- Closes the rear of a hydraulic cylinder and carries the tool's top handle. 138 bar, proof 207 bar.
- Datum: the tube's rear end. The tube has a 64.94 mm land for 14 mm with a 61 × 2.5 mm ring, then M68 × 1.5 from 15.5 mm on.
- The piston's end face, 53.5 mm across, must be stopped 0.5 mm behind the tube's end with the cap screwed home, and oil must still reach it.
- The cap gets turned back by up to 1.5 mm to set the handle upright. A lock ring on the tube's thread, 82 mm across and 10 mm long, is then tightened against the cap's front face.
- Below: an oil elbow, G3/8, 12 mm stud. On one side: a bleed valve, M8 × 1, 8 mm stud.
- On top: the handle's post, 304 stainless, 11.5 mm thick, with a foot 20 mm long that wraps 10 mm down the rear face. It brings 300 N from any direction, 116 mm above the cap.
- Hosed down daily. 150 a year.

The cap is a pressure vessel's end that also has to take a welded post, so I turn it from solid 304 and mill the two ports.

The socket is 31 mm deep: thread, relief, then a 65 mm seal seat. Turned back by 1.5 mm, it still has 13.5 mm of thread, and the ring stays on its seat. The piston rests on the step where the bore narrows to 48 mm. Behind that a chamber 21 mm long lets the whole 16.7 mm port open into it, so oil reaches the piston at once.

The outside is 82 mm. At 207 bar the hoop stress over the seat is 91 MPa. The port's spot face runs over the seat's last 3 mm and leaves 5.5 mm of wall there; were the wall that thin all round, it would see 133 MPa. The 10 mm end wall sees about 0.75 × 20.7 × 24² / 10² = 89 MPa. All three are below 205 MPa.

Spot faces, 28 and 14 mm wide, give the fittings flat seats on the round wall. The rear edge has a 3 mm radius.

The model, in FreeCAD:

```python
"""Rear cap. z runs back from its open front face, which is 30.5 mm ahead of the tube's rear end when the cap is screwed home; x is up.

SEAM_Z, PISTON_Z, CAP_Z, CAP_PORT_Z and BLEED_Z are measured from the pin at the rod's front end, with the rod drawn in.
"""

import FreeCAD as App
import Part
from FreeCAD import Vector

STROKE = 140
PISTON_L = 40
CAP_D = 82
CAP_L = 62
SEAM_Z = 207
SOCKET = 31
PISTON_Z = SEAM_Z - SOCKET + STROKE
CAP_Z = PISTON_Z + PISTON_L - SOCKET  # screwed home; it is backed off by less than a turn to stand the handle upright, and the lock ring holds it there
CHAMBER_D = 48
CHAMBER_END = 52
BARREL_THREAD = 68
FINE = 1.5
SEAL_SEAT = 65
CAP_PORT_Z = 367
BLEED_Z = 363
PORT_SPOT = (28, 3)
BLEED_SPOT = (14, 2)
PORT = (16.66, 1.337, 18.5, 21)
BLEED_TAP = (8, 1, 10, 20)
BARREL_SOCKET = [(BARREL_THREAD, 0), (BARREL_THREAD, 18), (BARREL_THREAD - FINE, 18), (SEAL_SEAT, 20), (SEAL_SEAT, SOCKET)]
SOCKET_RELIEF = (BARREL_THREAD + 0.5, 15, 18)
CAP_BORE = BARREL_SOCKET + [(CHAMBER_D, SOCKET), (CHAMBER_D, CHAMBER_END), (0, CHAMBER_END)]


def spot_faced(plane, spot, hole):
    """The room of a tapped hole whose seat, on the plane, is sunk in a round wall."""
    spot_d, spot_depth = spot
    d, pitch, depth, drilled = hole
    seat, normal = plane
    inward = normal * -1
    return Part.makeCylinder(spot_d / 2, 2 * spot_depth, seat, normal).multiFuse([
        Part.makeCylinder(d / 2, depth, seat, inward),
        Part.makeCylinder((d - pitch) / 2, drilled, seat, inward),
    ])


CAP_PORT = (Vector(PORT_SPOT[1] - CAP_D / 2, 0, CAP_PORT_Z - CAP_Z), Vector(-1, 0, 0))
BLEED_SEAT = (Vector(0, CAP_D / 2 - BLEED_SPOT[1], BLEED_Z - CAP_Z), Vector(0, 1, 0))

points = [Vector(0, 0, 0)] + [Vector(d / 2, 0, z) for d, z in CAP_BORE]
profile = Part.Face(Part.makePolygon(points + [points[0]]))
bore = profile.revolve(Vector(0, 0, 0), Vector(0, 0, 1), 360)

relief_d, relief_start, relief_end = SOCKET_RELIEF
relief = Part.makeCylinder(relief_d / 2, relief_end - relief_start, Vector(0, 0, relief_start))

cap = Part.makeCylinder(CAP_D / 2, CAP_L)
cap = cap.makeChamfer(1, [e for e in cap.Edges if e.BoundBox.ZMax < 0.01])
cap = cap.makeFillet(3, [e for e in cap.Edges if e.BoundBox.ZMin > CAP_L - 0.01])
cap = cap.cut(bore)
cap = cap.cut(relief)
cap = cap.cut(spot_faced(CAP_PORT, PORT_SPOT, PORT))
cap = cap.cut(spot_faced(BLEED_SEAT, BLEED_SPOT, BLEED_TAP))

result = cap.removeSplitter()
Part.show(result)
```
